- Holds the lower end of an upright tube, 6 mm in diameter, that carries a satellite receiver above a drone.
- Datum: the tube's axis, at the top face of the plate that the part stands on. The plate's edge runs 4 mm behind the axis, so the tube stands outside the plate.
- Two M3 bolts come through a slot in the plate, 12.5 mm behind the axis and 9 mm to each side.
- The tube's lower end sits 4 mm above the plate's top face.
- The receiver weighs 32 g, with its centre 123 mm up. A hard landing pushes it sideways with 1.8 N.
- Twelve a year, in dry weather.

Because the tube stands beyond the plate's edge, the foot has to reach back to its bolts. Two lugs, 8 mm wide and 4 mm thick, spread in a V from under the socket to the two M3 holes.

The worst push is backward: the foot then tips over the ends of its lugs, 4 mm behind the bolts. They pull 1.8 × 123/4 = 55 N together, which is slight for M3.

The socket is 16 mm deep, over twice the tube's diameter, and drilled to 6.2 mm, which leaves 0.1 mm all round for glue. Its outside is 12 mm at the base and tapers to 9.6 at the mouth, as the bending falls. At the base the stress is under 2 MPa.

Printed PA12 makes lugs and socket in one piece without a tool.

The part in build123d (millimetres):

```python
"""Stalk foot."""

from build123d import *

CLEAR_M3 = 3.4
UPPER_SLOT_R = 37.5
STALK_Y = -50
STALK_D = 6
STALK_BOLT_X = 9
STALK_FOOT_T = 4
STALK_SOCKET = 16
SOCKET_PLAY = 0.2


def section(points):
    """A half section (radius, z) to revolve."""
    with BuildSketch(Plane.XZ) as sketch:
        Polygon(*points, align=None)
    return sketch.sketch


reach = -STALK_Y - UPPER_SLOT_R
with BuildPart() as foot:
    with BuildSketch():
        for side in (1, -1):
            SlotCenterPoint((side * STALK_BOLT_X / 2, reach / 2), (side * STALK_BOLT_X, reach), 8)
        Circle(7.5)
        with Locations((STALK_BOLT_X, reach), (-STALK_BOLT_X, reach)):
            Circle(CLEAR_M3 / 2, mode=Mode.SUBTRACT)
    extrude(amount=STALK_FOOT_T)
    bore, top = (STALK_D + SOCKET_PLAY) / 2, STALK_FOOT_T + STALK_SOCKET
    revolve(section([(bore, STALK_FOOT_T), (6, STALK_FOOT_T), (6, top - 7), (4.8, top), (bore + 0.4, top), (bore, top - 0.5)]), Axis.Z)

result = foot.part
```
